A turning pendant frame hangs between two arms; design the piece that forms them. Datum: the pivot axis, x, at the frame's centre, with y up.

- The frame sweeps a radius of 12.8 mm about the axis and reaches x = ±9.1; seen from the front, its corners are rounded to 3.2 mm. Keep 0.2 mm clear with 0.1 mm of pivot play.
- The arms bear on the ends of a tube at x = ±9.4, 1.6 mm outside and 1.1 mm inside at the mouth. A 0.8 mm axle passes through both arms.
- Friction there must hold the frame: 0.05 to 0.5 N at 12.8 mm turns it.
- An ornamental crest, shaped to suit, is soft-soldered over the top to x = ±6.5 and down the shoulders to y = 9. It takes the upward pull of 25 N.
- Each arm ends in an ornament that holds a bead on both faces, on a shank 0.8 mm thick and 1 mm long.
- Overall width is at most 27 mm.
- 20,000 a year, gold in colour.

One strip of gold-plated brass flat wire, 0.9 x 2.5 mm, makes arms, top and end ornaments. It is bent on a former, and the shallow groove along each edge is already in the wire.

The underside of the top lies at y = 13.15, which leaves 0.35 mm over the frame, or 0.25 mm with the play taken up. Beyond the crest the arms are straight, and the pull of 12.5 N in each only stretches them, at about 6 MPa. Their own press on the tube, up to 8 N at 9 mm, bends them to about 225 MPa. Half-hard brass bears both together, as it yields at about 350 MPa.

The shape is drawn as fitted. On the former each shoulder is bent 0.8° further, so the arms press the tube with an estimated 5 to 8 N. At a friction of 0.2 and a mean radius of 0.68 mm, the frame turns at 0.11 to 0.17 N.

The ends curl outward through 280°. Their inside radius of 0.45 mm is the tightest the wire takes, and leaves a 0.9 mm eye for the bead shanks. Width is 24.2 mm. The axle holes, also 0.9 mm, are drilled in one jig so that they line up.

CAD program (OpenSCAD, mm):

```openscad
// Yoke.

$fn = 96;
eps = 0.01;

BORE = 0.9;
ARM_X = 9.4;  // the arms bear here on the tube's ends, and stand clear of the frame
YOKE_T = 0.9;
YOKE_EDGE = 0.25;
GROOVE = 0.1;
GROOVE_ANGLE = 120;
YOKE_DEPTH = 2.5;
YOKE_X = ARM_X + YOKE_T / 2;  // centre line
YOKE_R = 3.6;
YOKE_Y = 13.6;  // the turning frame clears it by the tolerances and the pivot's play
SCROLL_Y = -2.8;
SCROLL_ANGLE = 280;
SCROLL_R = YOKE_T;  // the tightest curl that the wire takes
SCROLL_X = YOKE_X + SCROLL_R;

flank = GROOVE * tan(GROOVE_ANGLE / 2);

module profile() {
    difference() {
        offset(r = YOKE_EDGE)
            square([YOKE_T - 2 * YOKE_EDGE, YOKE_DEPTH - 2 * YOKE_EDGE], center = true);
        for (side = [-1, 1])
            translate([0, side * YOKE_DEPTH / 2])
                polygon([[flank, 0], [0, GROOVE], [-flank, 0], [0, -GROOVE]]);
    }
}

module bend(r, angle) {
    rotate_extrude(angle = angle)
        translate([r, 0])
            profile();
}

module arm() {
    translate([SCROLL_X, SCROLL_Y, 0])
        rotate([0, 0, 180])
            bend(SCROLL_R, SCROLL_ANGLE);
    translate([YOKE_X, YOKE_Y - YOKE_R + eps, 0])
        rotate([90, 0, 0])
            linear_extrude(height = YOKE_Y - YOKE_R - SCROLL_Y + 2 * eps)
                profile();
    translate([YOKE_X - YOKE_R, YOKE_Y - YOKE_R, 0])
        bend(YOKE_R, 90);
}

module bore() {
    rotate([0, 90, 0])
        cylinder(d = BORE, h = 2 * (ARM_X + YOKE_T + eps), center = true);
}

// From the left curl over the top to the right one.
module yoke() {
    difference() {
        union() {
            for (side = [0, 1])
                mirror([side, 0, 0])
                    arm();
            translate([0, YOKE_Y, 0])
                rotate([90, 0, 90])
                    linear_extrude(height = 2 * (YOKE_X - YOKE_R + eps), center = true)
                        profile();
        }
        bore();
    }
}

yoke();
```
